This is the last gear and output shaft of a robot servo: 3.43 N·m at stall, 1.1 N·m running, reversing.

Heights are from the underside of the lower bearing.

- Bearings: 5 mm bore at 0 to 3 mm; 6 mm bore at 13.4 to 16.4 mm.
- Driving pinion: 11 teeth, module 0.5, 20°, shift +0.45, 11.0 mm away, free from 6.4 to 10.9 mm. Ratio 3:1.
- Above it, on the same axis, a wheel 15.0 mm across turns from 10.9 to 13.1 mm.
- Below the pinion, also on its axis, a wheel 15.6 mm across turns from 3.4 to 4.2 mm.
- A 6 × 1 mm O-ring runs on the shaft just below 18 mm. It goes on over the shaft's end.
- Top end, to 22.7 mm: standard 25-tooth, 5.9 mm servo spline, and an M3 screw entering 4.7 mm.
- From below, a potentiometer's 3 mm shaft reaches 7.6 mm. It has a flat 1 mm from its axis and is slit into two prongs. It must turn without play.

50,000 a year.

A spline at one end and a blind D-shaped socket at the other are slow to cut in steel. Metal injection moulding forms both. The gear teeth are then hobbed and case-hardened, and the bearing seats ground.

Thirty-three teeth give 3:1 at 11.0 mm centres. They carry 3.43 / 0.00825 = 416 N at stall on a 4 mm face. Root stress is high there, so repeated stalls are to be tested.

The upper neighbouring wheel comes within 11.0 - 7.5 = 3.5 mm of the axis. The shaft beside it is therefore 6.6 mm across, just enough to shoulder the upper bearing. The lower one comes within 11.0 - 7.8 = 3.2 mm, so the neck beside it is 5.9 mm across. The journals are 5.99 and 4.99 mm, so the inner rings slide on.

The socket presses each prong in by 0.04 mm, which removes play, and its flat admits the shaft one way only. The spline's gaps run out at 25°, so they lead the O-ring on without cutting it. At the spline's root, round the M3 thread, torsion at stall is about 130 MPa. The part is brass-plated.

The part in FreeCAD (millimetres):

```python
"""Output gear. Z = 0 is 2 mm below the underside of the lower bearing."""

import math
import FreeCAD as App
import Part
from FreeCAD import Vector

LEAD_IN = 0.3


class Gear:
    def __init__(self, module, teeth, shift, topping, thinning):  # shift and topping in modules, thinning in mm
        self.module, self.teeth = module, teeth
        self.shift, self.topping, self.thinning = shift, topping, thinning


PRESSURE_ANGLE = 20
SHIFT = 0.45
SLOW_THINNING = 0.01
WHEEL_4 = Gear(0.5, 33, -SHIFT, 0, SLOW_THINNING)
WHEEL_4_Z = (8.4, 12.4)


class Bearing:
    def __init__(self, bore, d, width, inner, outer, z):  # inner and outer: the rings' diameters toward the balls
        self.bore, self.d, self.width = bore, d, width
        self.inner, self.outer, self.z = inner, outer, z


UPPER, LOWER = Bearing(6, 12, 3, 7.7, 10.2, 15.4), Bearing(5, 11, 3, 6.8, 9.2, 2)  # MR126 and 685; stall loads each to 0.8 of its static rating
JOURNAL_D, STUB_D, END_FLOAT = UPPER.bore - 0.01, LOWER.bore - 0.01, 0.2  # the inner rings slide on
STUB_Z, SHOULDER_Z = (LOWER.z + END_FLOAT / 2, LOWER.z + LOWER.width + END_FLOAT / 2), UPPER.z - END_FLOAT / 2
NECK_D, SHOULDER_D = 5.9, 6.6
SPLINE_TEETH, SPLINE_D, SPLINE_ROOT, SPLINE_Z = 25, 5.9, 5.3, (20.1, 24.7)  # standard 25T servo spline
SPLINE_RAMP = 25  # its gaps run out at this angle, and lead the seal onto the journal
CENTRE_THREAD_L, CENTRE_DRILL_L = 6, 7.5
POT_SOCKET_Z, POT_SOCKET_PLAY, POT_GRIP = (7.6, 10.1), 0.04, 0.04  # the D-shaped hole takes the potentiometer's shaft one way only, and presses each prong in by the grip
POT_SHAFT_D = 3
POT_FLAT = 1


def polar(r, angle):
    return Vector(r * math.cos(angle), r * math.sin(angle), 0)


def tip_d(gear):
    return gear.module * (gear.teeth + 2 + 2 * (gear.shift - gear.topping))


def root_d(gear):
    return gear.module * (gear.teeth - 2.5 + 2 * gear.shift)


def flank(gear, tip):
    """Radius and half angle of a tooth at five steps up its involute, from where its root fillet ends."""
    module, teeth, alpha = gear.module, gear.teeth, math.radians(PRESSURE_ANGLE)
    base = module * teeth / 2 * math.cos(alpha)
    half = (module * (math.pi / 2 + 2 * gear.shift * math.tan(alpha)) - gear.thinning) / (module * teeth) + math.tan(alpha) - alpha
    low, high = (math.sqrt(max((d / 2 / base) ** 2 - 1, 0)) for d in (root_d(gear) + module, tip))
    rolls = [low + (high - low) * k / 4 for k in range(5)]
    return [(base * math.hypot(1, t), half - t + math.atan(t)) for t in rolls]


def toothed(gear, tip):
    """The outline of a spur gear with fully rounded roots, with a tooth on +X."""
    steps, root, pitch = flank(gear, tip), root_d(gear) / 2, 2 * math.pi / gear.teeth
    (start, foot), (top, land) = steps[0], steps[-1]
    edges = []
    for a in (k * pitch for k in range(gear.teeth)):
        for side in (-1, 1):
            for part in (steps[:3], steps[2:]):
                edges.append(Part.Arc(*(polar(r, a + side * half) for r, half in part)).toShape())
        edges.append(Part.Arc(*(polar(top, a + side * land) for side in (-1, 0, 1))).toShape())
        edges.append(Part.Arc(polar(start, a + foot), polar(root, a + pitch / 2), polar(start, a + pitch - foot)).toShape())
    return Part.Face(Part.Wire(Part.sortEdges(edges)[0]))


def cut_teeth(blank, gear, span):
    """Takes the tooth gaps out of the blank between two heights."""
    tip, height = tip_d(gear) + 0.1 * gear.module, span[1] - span[0]
    gaps = Part.makeCylinder(tip / 2 + 0.5, height).cut(toothed(gear, tip).extrude(Vector(0, 0, height)))
    return blank.cut(gaps.translated(Vector(0, 0, span[0])))


def turned(profile):
    """Revolves a list of (diameter, z) about Z."""
    # drawn on -X, where the seam falls in a tooth gap
    points = [Vector(-d / 2, 0, z) for d, z in profile]
    return Part.Face(Part.makePolygon(points + points[:1])).revolve(Vector(0, 0, 0), Vector(0, 0, 1), 360)


def serration():
    """Corners of the 25T spline, with a tooth on +X."""
    tooth = [(SPLINE_ROOT, -0.43), (SPLINE_D, -0.07), (SPLINE_D, 0.07), (SPLINE_ROOT, 0.43)]
    return [polar(d / 2, 2 * math.pi * (k + part) / SPLINE_TEETH) for k in range(SPLINE_TEETH) for d, part in tooth]


def output_blank():
    """The output gear without its teeth and its centre thread."""
    (low, high), (foot, end), (stub_end, neck), tip = WHEEL_4_Z, SPLINE_Z, STUB_Z, tip_d(WHEEL_4)
    core_d, socket_d = SPLINE_ROOT - 0.1, POT_SHAFT_D + POT_SOCKET_PLAY
    ramp_top = foot + (JOURNAL_D - core_d) / 2 / math.tan(math.radians(SPLINE_RAMP))
    blank = turned([(0, stub_end), (STUB_D - 2 * LEAD_IN, stub_end), (STUB_D, stub_end + LEAD_IN), (STUB_D, neck), (NECK_D, neck), (NECK_D, low),
                    (tip, low), (tip, high), (SHOULDER_D, high), (SHOULDER_D, SHOULDER_Z), (JOURNAL_D, SHOULDER_Z), (JOURNAL_D, foot), (core_d, ramp_top), (0, ramp_top)])
    roots = [e for e in blank.Edges if isinstance(e.Curve, Part.Circle)
             and low - 0.01 < e.CenterOfMass.z < high + 0.01 and e.Curve.Radius < SHOULDER_D / 2 + 0.01]
    blank = blank.makeFillet(0.3, roots)
    corners = serration()
    spline = Part.Face(Part.makePolygon(corners + corners[:1])).extrude(Vector(0, 0, end - foot))
    blank = blank.fuse(spline.translated(Vector(0, 0, foot))).removeSplitter()
    blank = blank.cut(turned([(JOURNAL_D, end - 0.4), (JOURNAL_D, end), (JOURNAL_D - 0.8, end)]))
    # socket of the potentiometer's shaft: round, then a cone that leads onto its flat and the narrow land opposite
    socket = turned([(0, stub_end), (socket_d + 2 * LEAD_IN, stub_end), (socket_d, stub_end + LEAD_IN), (socket_d, POT_SOCKET_Z[1]), (0, POT_SOCKET_Z[1])])
    land_z = POT_SOCKET_Z[0] - LEAD_IN
    cone = Part.makeCone(socket_d / 2 + LEAD_IN, socket_d / 2 - 2 * LEAD_IN, 3 * LEAD_IN, Vector(0, 0, land_z))
    for y in (POT_FLAT - POT_GRIP, POT_GRIP - POT_SHAFT_D / 2 - socket_d):
        land = Part.makeBox(2 * socket_d, socket_d, POT_SOCKET_Z[1] - land_z, Vector(-socket_d, y, land_z))
        socket = socket.cut(land.cut(cone))
    return blank.cut(socket)


end = SPLINE_Z[1]
gear = cut_teeth(output_blank(), WHEEL_4, WHEEL_4_Z)
centre = turned([(0, end), (3 + 2 * LEAD_IN, end), (3, end - LEAD_IN), (3, end - CENTRE_THREAD_L),  # M3
                 (2.5, end - CENTRE_THREAD_L), (2.5, end - CENTRE_DRILL_L), (0, end - CENTRE_DRILL_L)])

result = gear.cut(centre)
Part.show(result)
```
